- Keeps the rubber O-ring of a hot gas joint alive while a furnace is quenched.
- It works on a steel pipe 324 outside. Datum: the joint's face; the pipe's flange, 483 outside, reaches 24 behind it. The furnace's rear wall starts about 160 behind it.
- Very hot gas flows in the pipe for minutes at a time. The O-ring stands about 200 °C.
- Water: 18 l/min, already through one other circuit, so it can't lose much pressure here. Hoses, 16 outside and 10 bore, come and go at the top of the pipe.
- 12 a year.

The heat comes along the pipe toward the flange, so I intercept it just behind the flange with water in close contact with the pipe. The gas also heats both flanges from within, and the duct beyond the joint brings heat from its side. The coil can draw that off only through the flange, after it has reached the O-ring.

Soft copper tube conducts well, winds cold and can be soldered down. I take 12.7 × 1.2: 18 l/min through its 10.3 bore runs at 3.6 m/s, and over 2.1 m of tube that costs roughly 0.3 bar. Such a flow carries off 12.5 kW for a 10 K rise.

Two full turns at a pitch of 16 leave 3.3 mm between them for solder. The nearer turn clears the flange by under 2 mm, as close to the seal as it can lie. Whole turns also bring both ends out at the top, 32 apart, where the hoses are. Cut off there, where the tube lies on the pipe, one of them would end 1.65 mm from the flange, which leaves no room for a hose tail and clip. So both ends run on and turn up, in bends of radius 38, to 120 above the pipe, past the flange's rim at 80. The nearer one rises 1.1 mm behind the flange; the tube is soft, so it can be eased back by hand if it touches. A brass hose tail for the 10 bore hose is soldered on each end. That adds 0.3 m of tube, two bends and two tails of 8 bore, which cost some 0.2 bar more, so the finished coil takes about 0.5 bar. Whether two turns keep the O-ring below its limit has to be tested with a hot quench.

CAD program (CadQuery, mm):

```python
"""Duct coil. It keeps the hot duct's seal cool.

The origin lies on the pipe's axis, 64 behind the joint's face; z points toward the joint, and x up.
"""

import cadquery as cq

DUCT_D = 324


def coil(body_d, d, wall, pitch, turns, bend, rise):
    """Tube wound round a body, from +x toward +z; both ends turn up and rise above the body."""
    path = cq.Wire.makeHelix(pitch, pitch * turns, (body_d + d) / 2)
    start = cq.Plane(origin=path.positionAt(0), xDir=(1, 0, 0), normal=path.tangentAt(0))
    # round sections in chords
    outer, inner = [
        cq.Workplane(start).polygon(n, diameter).sweep(path, isFrenet=True, clean=False)
        for diameter, n in ((d, 16), (d - 2 * (wall - 0.2), 8))
    ]
    ends = [
        cq.Face.makeFromWires(
            outer.faces("%PLANE").faces(end).val().outerWire(),
            [inner.faces("%PLANE").faces(end).val().outerWire()],
        )
        for end in ("<Z", ">Z")
    ]
    sides = outer.faces("not %PLANE").vals() + inner.faces("not %PLANE").vals()
    # each end runs on through a quarter bend and a straight leg
    up, tops = cq.Vector(1, 0, 0), []
    for end, way, foot in zip(ends, (-1, 1), (">Y", "<Y")):
        out, hub = path.tangentAt(0) * way, end.Center() + up * bend
        elbow = cq.Workplane(obj=cq.Solid.revolve(end, 90, hub, hub + out.cross(up)))
        leg = cq.Workplane(obj=cq.Solid.extrudeLinear(elbow.faces(">X").val(), up * (rise - d / 2 - bend)))
        sides += elbow.faces(f"not(>X or {foot})").vals() + leg.faces("not(>X or <X)").vals()
        tops += leg.faces(">X").vals()
    return cq.Workplane(obj=cq.Solid.makeSolid(cq.Shell.makeShell(tops + sides)))


COIL_D = 12.7
COIL_T = 1.2
COIL_BEND = 38  # radius of the tube's middle line
COIL_RISE = 120  # above the pipe, past the flange's rim at 80; a hose tail is soldered on each end
DUCT_COIL = (DUCT_D, COIL_D, COIL_T, 16, 2, COIL_BEND, COIL_RISE)

result = coil(*DUCT_COIL)
```
